Two members cross a field robot's body and carry its shaft bearings and gears. We need ten a year. Datum: the machine's middle, at the level of the members' top faces; x runs across, y away from the middle.

All loads are screwed down from above on the line y 68.5: shaft bearings by M12 at x ±468, a gear carrier by M10 at ±86, battery clamps by M6 at ±165, and an electronics tray by M6 at ±236. There is no reaching underneath once the body is built.

The member passes through aluminium bulkheads at x ±294 and ends between side plates whose inner faces are at ±508.2. Batteries begin at y 97, and the floor is 141 mm below. Leave y 0 to 7 free.

When a wheel hangs free, the shafts' stops, which the bearings' bolts hold down at the two ends, twist the pair in opposite senses with 600 N m, half of it on each member. The body is damp inside at times.

Twist decides the section. A closed tube of 80 x 50 x 5 mm takes 300 N m at 300,000 / (2 × 75 × 45 × 5) = 9 MPa, and turns about 0.65° over the 936 mm between the bearings, before the holes are counted. An open channel of the same wall would be about a hundred times softer.

A closed tube hides its nuts, so each upper hole takes a self-clinching nut from inside. Below it, the lower wall has a larger hole, 22, 19 or 12.5 mm, through which nut and punch go in. After that, every screw goes in from above.

The 80 mm lie flat, from y 8 to 88, which puts the bolt line well inside the tube and stays clear of the batteries. I use 6061-T6 rectangular tube, sawn to 1,016.4 mm and drilled in a jig from both sides. It welds to the aluminium bulkheads and side plates, and is powder-coated with them.

The model, in build123d:

```python
"""Cross member. A tube along x. The wall in y = 0 is the top one, and carries the bearings and the shafts' stops, which twist it when a wheel hangs free.

Here y points down, and z away from the machine's middle; z = 0 is the tube's inner side, 8 mm from that middle.
"""

from build123d import *

SKIN = 2.28
PLATE = 9.53
CLINCH = {4: (5.4, 7.9, 2, 0.9), 5: (6.4, 8.7, 2, 0.9), 6: (8.7, 11, 4, 0.9), 8: (10.5, 12.7, 5.5, 2.2), 10: (14, 17.4, 6.7, 3),
          12: (17, 20.6, 8.5, 3)}  # self-clinching nuts: hole, body, height and shank
HALF_W = 520
BLOCK = dict(h=49.2, length=184, width=54, pitch=137, slot=(21, 17), foot=18, top=98, body=36, bore=40, seat=80, ring=49.2, short=19, outer=21,
             rim=53, grub=8)  # UCP208
BLOCK_X = 468
BOLT_Y = BLOCK["pitch"] / 2
MEMBER_W, MEMBER_H, MEMBER_T, MEMBER_R, MEMBER_Y = 80, 50, 5, 0.5, 8  # extruded rectangular tube, and the place of its inner side
MEMBER_X = HALF_W - SKIN - PLATE
CARRIER_BOLT_X = 86
STRAP_X = 165
DAMPER_X = 236
SIDES = {-1: "left", 1: "right"}


def holes(plane, d, points, depth=12):
    """Round cutters through a sheet that lies in plane."""
    with BuildPart(plane) as cutters:
        with Locations(*points):
            Cylinder(d / 2, depth)
    return cutters.part


MEMBER_NUTS = {12: [BLOCK_X], 10: [CARRIER_BOLT_X], 6: [STRAP_X, DAMPER_X]}  # all that stands on the cross members is screwed down from above
NUT_ACCESS = {12: 22, 10: 19, 6: 12.5}  # holes in the lower wall, for each clinch nut and the punch that sets it
MEMBER_HOLES = [(s * x, BOLT_Y, CLINCH[d][0], NUT_ACCESS[d]) for s in SIDES for d, places in MEMBER_NUTS.items() for x in places]

with BuildPart() as member:
    with BuildSketch(Plane.YZ):
        RectangleRounded(MEMBER_H, MEMBER_W, MEMBER_R, align=Align.MIN)
        with Locations((MEMBER_T, MEMBER_T)):
            Rectangle(MEMBER_H - 2 * MEMBER_T, MEMBER_W - 2 * MEMBER_T, align=Align.MIN, mode=Mode.SUBTRACT)
    extrude(amount=MEMBER_X, both=True)
    for x, y, d, access in MEMBER_HOLES:
        add(holes(Plane.XZ, d, [(x, y - MEMBER_Y)]), mode=Mode.SUBTRACT)
        add(holes(Plane.XZ.offset(-MEMBER_H), access, [(x, y - MEMBER_Y)]), mode=Mode.SUBTRACT)

result = member.part
```
